The spare wheel of a toy buggy sits between the cage's rear rails, and needs something to stand on. Coordinates are from the floor midway between the axles: x rearward, y across, z up.

- Spare: 46 mm across, its flat underside centred at (46.5, 0, 97.5) and sloping down to the rear by 15°. One 2.6 mm screw enters its centre from below.
- Cage rails: flat ends at (42.5, ±27.7, 110.9), each with a 1.55 mm hole 2.5 mm deep along y, for glue.
- Interior shelf: top at z = 92, rear edge at x = 41.5.
- Tail bar: 3.2 mm round, along y through x = 76, z = 85.

A child may press on the spare, or the car, which weighs 7 N, may land on it. A drop of 10 mm stopped in 3 mm makes that 7 × 13 / 3 = 30 N, about a firm push with a finger; take 30 N. Yearly need: 100,000.

Rails, shelf and tail bar give four supports, so I use them all and keep the part slim. It is moulded in ABS.

A hoop hangs from the two rails: 1.5 mm pegs, drop bars of 2.9 mm and a 3 mm cross bar at z = 96.5. From it a spine 9 mm wide and 3.1 mm thick runs rearward, tilted 15°, with its top against the spare. A 2.9 mm hole takes the screw.

The spine tapers slightly for the mould and ends on the tail bar with almost no gap. Two feet beside it stop 0.1 mm above the shelf's edge. A press behind the feet therefore goes into the shelf and the tail bar, not the glued pegs alone. Between them, 30 N at the middle of about 35 mm gives 263 N mm, about 24 MPa in the tapered spine; ABS yields near 40 MPa.

With these supports alone, a press on the spare's front edge is not held. It falls about 12 mm ahead of the two feet, lifts the spine off the tail bar and puts 360 N mm into the two drop bars, about 75 MPa, which breaks them. So the spine also runs forward under the spare to x = 25, from the same 9 by 3.1 mm at the hoop and with the same taper. A third foot under its front end stops 0.1 mm above the shelf at x = 27, where the tub's end wall stands below. The foot reaches no further forward than the spare, so it passes the roof's edge when the spare is lowered in.

The press now falls between the third foot and the other two, 14.5 mm apart. Even midway, 30 N gives only 109 N mm, about 8 MPa in the spine. The spare's foremost point lies just under 3 mm ahead of the third foot: a press there puts at most 90 N mm into the drop bars, about 19 MPa.

CAD program (build123d, mm):

```python
"""Spare carrier."""

import math
from functools import cache
from build123d import *

DRAFT = 0.6  # degrees, on moulded walls
SIDES = (-1, 1)
CLEAR_L = 2.9
COVER_X = (-38, 42)
SHELF_Z = 92
BAR_D, BRACE_D, PEG_D, PEG_L = 3.4, 3, 1.5, 2.2
NODE = {
    "nose": (-75, 24.5, 93.5), "cowl": (-38.5, 39.4, 97), "roof front": (-21.7, 35.3, 116.4), "roof rear": (20.2, 35.3, 116.4),
    "tail bend": (73, 24.2, 103.3), "tail top": (76, 23.5, 100), "tail belt": (76, 23.5, 96.5), "tail low": (76, 23.5, 89.5),
    "tail foot": (76, 23.5, 85), "pillar foot": (16.4, 39.4, 97.3), "belt end": (42.5, 39.4, 97.5), "rear low": (38.6, 38.9, 85.6),
    "chin": (-69.5, 26.8, 88.8), "knee": (-55, 32.7, 88.8), "shin": (-48.5, 36.2, 81), "front low": (-35, 38.9, 80.5),
    "sill front": (-32.5, 38.9, 73), "sill rear": (33, 38.9, 70.5),
}
SPARE_TILT = 15
SPARE = Pos(46.5, 0, 97.5) * Rot(0, SPARE_TILT, 0)
CARRIER_X, CARRIER_Y, CARRIER_LOW = 42.5, 25.2, 96.5
SPINE_W, SPINE_T, SPINE_L = 9, 3.1, 32.5  # under the spare
SPINE_FRONT, FRONT_FOOT_X, FRONT_FOOT_T = -22.2, 27, 3  # the spine's front end, and its foot: where it meets the shelf, in the car's frame, and its thickness


def outline(points, radius=0):
    with BuildSketch() as sketch:
        Polygon(*points, align=None)
        if radius:
            fillet(sketch.vertices(), radius)
    return sketch.face()


def drafted(face, z0, z1, draft=DRAFT, mode=Mode.ADD, at=Location()):
    """Extrudes an outline from z0 to z1. It narrows toward z1."""
    face, rise = face if face.normal_at().Z > 0 else -face, Vector(0, 0, abs(z1 - z0))
    solid = Solid.extrude_taper(face, rise, draft) if draft else Solid.extrude(face, rise)
    add(at * Pos(0, 0, z0) * (solid if z1 > z0 else solid.mirror(Plane.XY)), mode=mode)


def pad(x, y, z0, z1, radius=0, draft=DRAFT, mode=Mode.ADD, at=Location()):
    """A drafted block between two x and two y."""
    (x0, x1), (y0, y1) = sorted(x), sorted(y)
    drafted(outline([(x0, y0), (x1, y0), (x1, y1), (x0, y1)], radius), z0, z1, draft, mode, at)


def rod(start, end, d, draft=0, mode=Mode.ADD):
    """A round bar or hole. With draft it narrows toward its end."""
    run = Vector(end) - Vector(start)
    plane, less = Plane(start, z_dir=run), run.length * math.tan(math.radians(draft))
    add(Solid.make_cone(d / 2, d / 2 - less, run.length, plane) if draft else Solid.make_cylinder(d / 2, run.length, plane), mode=mode)


def hole(x, y, d, z0, z1, draft=0):
    rod((x, y, z0), (x, y, z1), d, draft, Mode.SUBTRACT)


def ball(at, d, mode=Mode.ADD):
    with Locations(at):
        Sphere(d / 2, rotation=(0, 0, 37), mode=mode)


ALONG_X = Location(Plane.YZ)


def between(a, b, x):
    """The point at that x on the bar between two nodes."""
    p, q = Vector(NODE[a]), Vector(NODE[b])
    return tuple(p + (q - p) * ((x - p.X) / (q.X - p.X)))


CARRIER_TOP = between("roof rear", "tail bend", CARRIER_X)
PEG_FACE = 2.9  # from a rail's middle to the face that a cross member butts on


@cache
def make_spare_carrier():
    """In the spare's frame: a hoop that hangs between the rear rails, with two feet over the shelf's edge, and a spine that bears on the tail bar and, by a third foot in front, on the shelf."""
    x, y, z = CARRIER_TOP
    own = lambda *point: (SPARE.inverse() * Pos(*point)).position
    with BuildPart() as carrier:
        for side in SIDES:
            top, low = own(x, side * (y - PEG_FACE - 1.7), z), own(x, side * CARRIER_Y, CARRIER_LOW)
            ball(low, BRACE_D + 0.16)
            rod(own(x, side * (y - PEG_FACE - 3.4), z), own(x, side * (y - PEG_FACE), z), BAR_D)
            rod(top, own(x, side * (y - PEG_FACE + PEG_L), z), PEG_D)
            rod(top, low, BRACE_D - 0.1)
        rod(own(x, -CARRIER_Y, CARRIER_LOW), low, BRACE_D)
        for end in (SPINE_FRONT, SPINE_L):  # tapers both ways from the hoop
            pad((-SPINE_W / 2, SPINE_W / 2), (0, -SPINE_T), low.X - 0.8, end, 0, 0.5, at=ALONG_X)
        shelf = own(COVER_X[1] - 0.5, 0, SHELF_Z + 0.1)
        for side in SIDES:  # feet
            pad((low.X - 1.8, low.X + 1.7), (side * (SPINE_W / 2 + 0.5), side * (SPINE_W / 2 + 3)), low.Z, shelf.Z, draft=0)
        toe = own(FRONT_FOOT_X, 0, SHELF_Z + 0.1)  # the front foot holds a press on the spare's front edge
        pad((toe.X - FRONT_FOOT_T, toe.X), (0.5 - SPINE_W / 2, SPINE_W / 2 - 0.5), low.Z, toe.Z)
        hole(0, 0, CLEAR_L, 0, -SPINE_T)
    return carrier.part


result = make_spare_carrier()
```
